- Front door of a drone's battery bay, opened by hand at each change of packs. It must not get lost.
- Datum: the bay's centre line, z = 0 at its underside. The bay's front edges lie at y = -120.
- Opening: x = ±118, from the floor's top at z = 1.5 to the roof's top at z = 78.
- Roof: two pack sockets stand on it at x = ±45, 27 wide, from y = -115.5 back.
- Floor: runs on in front as a lip 1.5 thick, with two slots 42 x 2.4 at x = ±69.5, centred at y = -120.2.
- Fixing point: one M4 nut at x = -12, z = 45, in the plane of the opening.
- Load: each pack in its tray, about 2 kg, can push forward at 3 g. That is 59 N at x = ±69.5, between z = 1.5 and 11.5.
- Outdoors, gloved hands. 30 a year.

Both packs push at the very bottom, so the door is held there by its shape and not by its screw. Two tabs, 40 mm wide, drop through the floor's slots directly in front of the packs and reach 3 mm below the floor. The 59 N goes straight into the slot's edge.

The single screw then only keeps the door from swinging open. One hand can work it: stand the tabs in the slots, tilt the door shut and turn the screw. The slots are three times the sheet's thickness, which leaves room for the tilt.

With so little load on the panel, 0.8 mm of 5052 is enough. A 5 mm flange along the top stiffens the long free edge and laps over the roof with 0.8 mm of play, so rain that beats on the door can't drive in over its top. It is no seal: water that runs forward on the roof can creep under it and down the door's back. The flange ends 0.3 mm short of the pack sockets, so it must not be bent any longer.

A 6 mm hole takes a retainer that keeps the thumb screw on the door. A 2 mm hole takes a lanyard. Laser cutting, one bend and powder coat finish it.

The part in FreeCAD (millimetres):

```python
"""Bay door. It stands on the floor's lip and swings shut; the pack trays push on it at its tabs."""

import math

import FreeCAD as App
import Part
from FreeCAD import Vector

BAY_H = 78
BAY_HALF = 118
BAY_FRONT = -120
BAY_T = 1.5
DOOR_T, DOOR_FLANGE, DOOR_PLAY, DOOR_SCREW = 0.8, 5, 0.8, (-12, 45)  # the flange lies over the roof
DOOR_TAB = (40, 4.5)
RETAINER_HOLE = 6
LANYARD_HOLE = 2
DOOR_LANYARD = (-16, 26)
PACK_X = 69.5
SIDES = (1, -1)


def fold(y, z, flange, bottom, t, x):
    """The section of a sheet whose outer faces meet at y, z; the bend has an inner radius of t."""
    def bend(r):
        cy, cz, m = y + 2 * t, z - 2 * t, r * math.sqrt(0.5)
        return Vector(x, cy, cz + r), Vector(x, cy - m, cz + m), Vector(x, cy - r, cz)

    outer, inner = bend(2 * t), bend(t)
    tip, tip_under = Vector(x, y + flange, z), Vector(x, y + flange, z - t)
    foot, foot_back = Vector(x, y, bottom), Vector(x, y + t, bottom)
    edges = [
        Part.LineSegment(tip, outer[0]),
        Part.Arc(*outer),
        Part.LineSegment(outer[2], foot),
        Part.LineSegment(foot, foot_back),
        Part.LineSegment(foot_back, inner[2]),
        Part.Arc(*inner[::-1]),
        Part.LineSegment(inner[0], tip_under),
        Part.LineSegment(tip_under, tip),
    ]
    return Part.Face(Part.Wire([e.toShape() for e in edges]))


def pierce(x, z, d):
    """A hole through the door's front."""
    return Part.makeCylinder(d / 2, DOOR_T, Vector(x, face, z), Vector(0, 1, 0))


face, top = BAY_FRONT - DOOR_T, BAY_H + DOOR_PLAY + DOOR_T
door = fold(face, top, DOOR_FLANGE, BAY_T, DOOR_T, -BAY_HALF).extrude(Vector(2 * BAY_HALF, 0, 0))

tabs = []
for s in SIDES:
    corner = Vector(s * PACK_X - DOOR_TAB[0] / 2, face, BAY_T - DOOR_TAB[1])
    tab = Part.makeBox(DOOR_TAB[0], DOOR_T, 2 * DOOR_TAB[1], corner)
    tabs.append(tab.makeFillet(2, [e for e in tab.Edges if abs(e.Length - DOOR_T) < 1e-6]))
door = door.multiFuse(tabs).removeSplitter()

door = door.cut(pierce(*DOOR_SCREW, RETAINER_HOLE))
door = door.cut(pierce(*DOOR_LANYARD, LANYARD_HOLE))

result = door
Part.show(result)
```
